- Lower half of the elbow end of a prosthetic forearm. It carries five finger motors and passes the arm's load to the wearer's socket.
- Datum: wrist axis at the seam with the front shell; x to the elbow, y to the thumb side, z up.
- Oval skin: y −43 to 63, z to −46 at x 0; y −42 to 68, z to −47 at x 29; y −34 to 61, z to −42 at x 84.
- Front shell joins at x 0; elbow cap, 4 mm thick, at x 113.
- Removable cover meets it at z 0, with a 3 × 8 screw each side at x 53, z 7.
- Motor bed: 3 mm thick, underside at z −30.4; 2.9 × 9.5 tapping screws at x/y 47.8/−10, 47.8/34 and 79.5/12.
- Socket: M4 screws through the cap at y −17 and 43, z −1.5 and −19.5.
- Bending at the elbow: 4 N m. Motor bed up to about 80 °C.
- 30 a year.

The elbow decides this piece: 4 N m over screw rows 18 mm apart puts 111 N on each upper M4. Threads in plastic wouldn't last, so four heat-set inserts go into 5.6 mm bores, in 9 mm bosses that a web ties to the wall. A common M4 insert wants that bore, and 5 mm would be 0.6 mm too tight; 1.7 mm of boss is left round each.

It is a filament print in ABS, which stands the motors' heat. It stands on its elbow end, so the curved 2 mm skin needs no support.

The wall thickens to 4.2 mm along the top 4 mm. From there a lip rises 3 mm inside the cover to locate it, and climbs to 13 mm at each side screw. Three ribs, 6 mm wide, come up from the belly to z −30.4 and take the bed's screws in 2.3 mm pilot holes. A 5 mm lip at the front goes into the front shell for glue, and a straight seat at the rear takes the cap's lip.

The model, in CadQuery:

```python
"""Rear shell. Here x counts from the wrist: the seam with the front shell, the brief's x 0, is at x 176. y and z are the brief's."""

import math
import cadquery as cq

SEAT = 0.2  # between printed faces that are pushed or glued together
LEAD_IN = 0.5  # chamfer where one piece enters another
FAR = 90  # reach of a cutter that passes right through
SCREW_L = 9.5
SUNK_L = 8
SUNK_BELOW = 0.2
PILOT_D = 2.3
COLLAR_END, HOUSING_END, MID_SEAM, SHELL_END, ARM_END = 25, 82, 176, 289, 293
FOREARM = (
    (COLLAR_END, -38, 33, -29, 24, 2.7, -6),
    (38, -37, 33, -29, 24, 2.7, -6),
    (55, -35, 35, -31, 26, 2.7, -5),
    (HOUSING_END, -34, 39, -33, 30, 2.6, -4),
    (129, -39, 52, -40, 38, 2.4, -3),
    (MID_SEAM, -43, 63, -46, 45, 2.4, -3),
    (205, -42, 68, -47, 47, 2.4, -3),
    (230, -40, 67, -46, 46, 2.4, -3),
    (260, -34, 61, -42, 42, 2.4, -3),
    (ARM_END, -26, 52, -35, 35, 2.4, -3),
)
WALL, LIP_WALL = 2, 4.2
RUN_OUT = 40  # the skin runs on past both ends, and is trimmed
LIP_L, BAND_L, RIM_DOWN, RIM_UP = 5, 4, 4, 3  # lips that locate the shells
LAP_SEAT = 2.6
LAP_RUN_OUT = 6
SOCKET_CENTRE, SOCKET_HOLES, SOCKET_BOSS_D = (13, -10.5), (60, 18), 9  # the wearer's socket or a stand bolts on with four M4 screws
INSERT_D = 5.6  # the bore that a common M4 heat-set insert wants
INSERT_L = 8
SEAM_V = 0.5
SIDE_SCREW_X, SIDE_SCREW_Z, SIDE_LUG_L, SIDE_LUG_TOP, SIDE_BOSS = 229, 7, 50, 13, 7
BED_Y, BED_TOP, BED_T = 12, -27.4, 3
FRONT_ROW_X = 192
REAR_ROW_X = 255.5
POST_X = (FRONT_ROW_X + REAR_ROW_X) / 2
RIB_W, RIB_PITCH = 6, 22
BED_SCREWS = ((POST_X, BED_Y - RIB_PITCH), (POST_X, BED_Y + RIB_PITCH), (REAR_ROW_X, BED_Y))


def block(x0=-4 * FAR, x1=4 * FAR, y0=-FAR, y1=FAR, z0=-FAR, z1=FAR):
    return cq.Workplane("XY", origin=(x0, y0, z0)).box(x1 - x0, y1 - y0, z1 - z0, centered=False)


def polar(r, angle):
    return r * math.cos(math.radians(angle)), r * math.sin(math.radians(angle))


def section(x, y0, y1, z0, z1, n, mid, start=180):
    """The outline across x: widest at the height mid; n is 2 for an ellipse and more for a fuller one."""
    points = []
    for k in range(24):
        up, across = polar(1, start + 15 * k)
        r = (abs(up) ** n + abs(across) ** n) ** (-1 / n)
        points.append(cq.Vector(x, (y0 + y1) / 2 + r * across * (y1 - y0) / 2, mid + r * up * (z1 - mid if up > 0 else mid - z0)))
    return cq.Wire.assembleEdges([cq.Edge.makeSpline(points, periodic=True, parameters=list(range(25)))])


def row_at(rows, x):
    """The row at x, on smooth curves through the given rows, which run straight on past the ends."""
    rates = [[(v - u) / (b[0] - a[0]) for u, v in zip(a, b)] for a, b in zip(rows, rows[1:])]
    slopes = [rates[0], *([2 * p * q / (p + q) if p * q > 0 else 0 for p, q in zip(a, b)] for a, b in zip(rates, rates[1:])), rates[-1]]
    k = sum(r[0] <= x for r in rows) - 1
    if not 0 <= k < len(rates):
        k = max(k, 0)
        return [v + p * (x - rows[k][0]) for v, p in zip(rows[k], slopes[k])]
    h = rows[k + 1][0] - rows[k][0]
    t = (x - rows[k][0]) / h
    return [(1 + 2 * t) * (1 - t) ** 2 * a + t * (1 - t) ** 2 * h * p + t * t * (3 - 2 * t) * b + t * t * (t - 1) * h * q
            for a, b, p, q in zip(rows[k], rows[k + 1], slopes[k], slopes[k + 1])]


def inset(row, wall):
    return (row[0], row[1] + wall, row[2] - wall, row[3] + wall, row[4] - wall, *row[5:])


def lofted(rows, start, end, count, wall=0):
    sections = [section(*inset(row_at(rows, start + (end - start) * k / (count - 1)), wall)) for k in range(count)]
    return cq.Workplane(obj=cq.Solid.makeLoft(sections))


def forearm(wall=0):
    """The forearm's skin, or the room that lies a wall inside it."""
    return lofted(FOREARM, COLLAR_END - RUN_OUT - wall, ARM_END + RUN_OUT + wall, 26, wall)


def ruled(rows):
    return cq.Workplane(obj=cq.Solid.makeLoft([section(*row, start=225) for row in sorted(rows)], True))


def funnel(*steps):
    return ruled([tuple(inset(row_at(FOREARM, x), wall)) for x, wall in steps])


def band(x, way, wall=LIP_WALL):
    """The thick band behind a lip at x, which runs out in a slope toward way."""
    far = x + way * (BAND_L + wall - SEAT)
    return block(*sorted((x - way * 2, far))).cut(funnel((x + way * BAND_L, wall + 0.4), (far + way * 0.5, 0.5)))


def lap_seat(x, way, length):
    """The straight seat for a glued lap, in a shell that widens from the seam at x toward way."""
    far, lead = x + way * (length + LAP_RUN_OUT), LAP_SEAT - LEAD_IN
    steps = ((-3, lead), (-SEAT, lead), (LEAD_IN, LAP_SEAT), (length, LAP_SEAT))
    rows = [(x + way * along, *inset(row_at(FOREARM, x), wall)[1:]) for along, wall in steps]
    rows.append(inset(row_at(FOREARM, far + way * 0.5), 0.5))
    return block(*sorted((x - way * 2, far)), z1=-RIM_DOWN + 1).cut(ruled(rows))


def seam(x):
    """The V that two chamfered shells leave between them."""
    return block(x - 2 * SEAM_V, x + 2 * SEAM_V).cut(funnel((x - 3 * SEAM_V, -2 * SEAM_V), (x, SEAM_V), (x + 3 * SEAM_V, -2 * SEAM_V)))


def on_skin(inside, way):
    """The place and outward direction of a screw's head where a line from inside meets the skin."""
    skin = forearm().val()
    inside, way = cq.Vector(*inside), cq.Vector(*way)
    line = cq.Edge.makeLine(inside, inside + way * FAR).intersect(skin)
    point = max((v.Center() for v in line.Vertices()), key=lambda p: p.dot(way))
    mark = cq.Vertex.makeVertex(*point.toTuple())
    normal = min(skin.Faces(), key=lambda face: face.distance(mark)).normalAt(point)
    return point - normal * SUNK_BELOW, normal


SOCKET_INSERTS = [(SOCKET_CENTRE[0] + a * SOCKET_HOLES[0] / 2, SOCKET_CENTRE[1] + b * SOCKET_HOLES[1] / 2) for a in (-1, 1) for b in (-1, 1)]


def socket_boss(y, z):
    """Round an insert, with a web out to the wall."""
    r = SOCKET_BOSS_D / 2
    out = math.copysign(1, y - SOCKET_CENTRE[0])
    return (
        cq.Workplane("YZ", origin=(SHELL_END - INSERT_L - 2, 0, 0))
        .moveTo(y + out * FAR / 4, z - r)
        .lineTo(y, z - r)
        .threePointArc((y - out * r, z), (y, z + r))
        .lineTo(y + out * FAR / 4, z + r)
        .close()
        .extrude(INSERT_L + 4)
    )


x, half = SIDE_SCREW_X, SIDE_LUG_L / 2
rim = [(MID_SEAM, -1), (SHELL_END, -1), (SHELL_END, RIM_UP), (x + half, RIM_UP), (x + 4, SIDE_LUG_TOP), (x - 4, SIDE_LUG_TOP), (x - half, RIM_UP), (MID_SEAM, RIM_UP)]
lips = [
    forearm(WALL + SEAT).intersect(cq.Workplane("XZ", origin=(0, FAR, 0)).polyline(rim).close().extrude(2 * FAR)),
    forearm(WALL + SEAT).intersect(block(MID_SEAM - LIP_L, MID_SEAM + 1, z1=-RIM_DOWN - SEAT)),
]
ribs = [block(MID_SEAM, SHELL_END - LIP_L - 1, y - RIB_W / 2, y + RIB_W / 2, z1=BED_TOP - BED_T) for _, y in BED_SCREWS]
ribs += [socket_boss(y, z) for y, z in SOCKET_INSERTS]
thick = [block(z0=-RIM_DOWN), band(MID_SEAM, 1), lap_seat(SHELL_END, -1, LIP_L)]

# lips stand out from the wall, thick zones reach deeper, and ribs stay standing in its room
room = forearm(WALL).intersect(block(MID_SEAM - 1, SHELL_END + 1, z0=-FAR - 1, z1=1))
for zone in (*thick, *ribs):
    room = room.cut(zone)
deep_room = forearm(LIP_WALL)
for rib in ribs:
    deep_room = deep_room.cut(rib)

rear = forearm().intersect(block(MID_SEAM, SHELL_END, z1=0)).cut(room)
for one in lips:
    rear = rear.union(one)
rear = rear.cut(deep_room)

# side screws
for side in (-1, 1):
    head, normal = on_skin((SIDE_SCREW_X, BED_Y, SIDE_SCREW_Z), (0, side, 0))
    boss = cq.Solid.makeCone(SIDE_BOSS / 2 - 0.5, SIDE_BOSS / 2 + 2, 5.5, head - normal * (SUNK_L + 1), normal)
    pilot = cq.Solid.makeCylinder(PILOT_D / 2, SUNK_L + 0.8, head, normal * -1)
    rear = rear.union(cq.Workplane(obj=boss)).cut(cq.Workplane(obj=pilot))

rear = rear.cut(seam(MID_SEAM))
rear = rear.cut(cq.Workplane("XY", origin=(0, 0, BED_TOP + 1)).pushPoints(BED_SCREWS).circle(PILOT_D / 2).extrude(-(SCREW_L + 1.8)))
rear = rear.cut(cq.Workplane("YZ", origin=(SHELL_END, 0, 0)).pushPoints(SOCKET_INSERTS).circle(INSERT_D / 2).extrude(-(INSERT_L + 1)))

result = rear
```
